Beside and below the battery of a humanoid robot, the torso's front left corner is open and needs a trim. From the middle of the pelvis's top (x left, y back, z up), an aluminium post 8 mm wide stands at x = 103 with its front face at y = −84, the torso's side is at x = 110, and the chest skin starts at z = 123 with its front near y = −95. The battery's face ends at x = 97.5 and z = 8, a lock pad on the battery's side, between z = 52 and 72, reaches x = 98.2, and the battery slides out forward with a guide rib under it, between x = 49.6 and 53.6, that hangs down to z = 5. The rails that guide it let the battery shift 0.4 mm to either side. The trim bears no load beyond knocks, and 20 left ones are made a year.

The trim is an L: an upright beside the battery and a low foot under it. The upright runs from x = 98.5 to 110 and up to z = 122, so it has 1 mm to the battery's face and 1 mm to the chest skin. The foot is 7 mm high, again 1 mm below the battery's face.

Where the lock pad slides past, from z = 50 to 74, the upright's inner face is set back to x = 99, level with the post, through the full depth. A straight face at x = 98.5 would leave the pad only 0.3 mm: with the battery shifted 0.4 mm to the left, the pad would overlap the upright by 0.1 mm and could catch on it. The setback leaves 0.8 mm, or 0.4 mm with the battery shifted.

The foot stops at x = 62. If it ran on to the middle, the guide rib at z = 5 would strike it each time the battery came out.

It is 11 mm deep, from the post's face to y = −95, with an 8 mm radius on the outer corner. Two M3 screws at z = 38 and 86 go into the post; their heads lie in 4 mm counterbores, below the surface. Printed PA12 gives this shape without a mould, and paint matches it to the skin.

The model, in FreeCAD:

```python
"""Left corner strip."""

import FreeCAD as App
import Part
from FreeCAD import Vector

CLEARANCE = 3.4  # M3
HEAD = 5.5  # M3 cap screw
TORSO_HALF = 110
TORSO_DEEP = 95
WAIST_SEAM = 122
SIDE_T = 3
SIDE_HALF = 84
POST = (8, 12)
POST_X = TORSO_HALF - SIDE_T - POST[0] / 2
PACK_HALF = 96
PACK_Z = (8, 120)
LOCK_AT = (-58, 62)  # y, z of the battery's lock

STRIP_SCREWS = [Vector(POST_X, -SIDE_HALF - 7, z) for z in (38, 86)]  # where the heads bear
SUNK = 4


def block(x0, x1, y0, y1, z0, z1):
    return Part.makeBox(x1 - x0, y1 - y0, z1 - z0, Vector(x0, y0, z0))


strip = block(62, TORSO_HALF, -TORSO_DEEP, -SIDE_HALF, 0, WAIST_SEAM)
corner = [e for e in strip.Edges
          if abs(e.CenterOfMass.x - TORSO_HALF) < 0.01 and abs(e.CenterOfMass.y + TORSO_DEEP) < 0.01]
strip = strip.makeFillet(8, corner)

pack = block(0, PACK_HALF + 2.5, -TORSO_DEEP - 1, -SIDE_HALF + 1, PACK_Z[0] - 1, 140)
pack = pack.makeFillet(2, [e for e in pack.Edges if e.BoundBox.YLength > 1])
lock = block(PACK_HALF, POST_X - POST[0] / 2, -TORSO_DEEP - 1, -SIDE_HALF + 1,
             LOCK_AT[1] - 12, LOCK_AT[1] + 12)  # level with the post, to let the lock pad past
strip = strip.cut(pack).cut(lock)

for seat in STRIP_SCREWS:
    top = seat - Vector(0, SUNK + 0.3, 0)
    strip = strip.cut(Part.makeCylinder(CLEARANCE / 2, TORSO_DEEP - SIDE_HALF + 0.6, top, Vector(0, 1, 0)))
    strip = strip.cut(Part.makeCylinder((HEAD + 0.6) / 2, SUNK + 0.3, top, Vector(0, 1, 0)))

result = strip.removeSplitter()
Part.show(result)
```
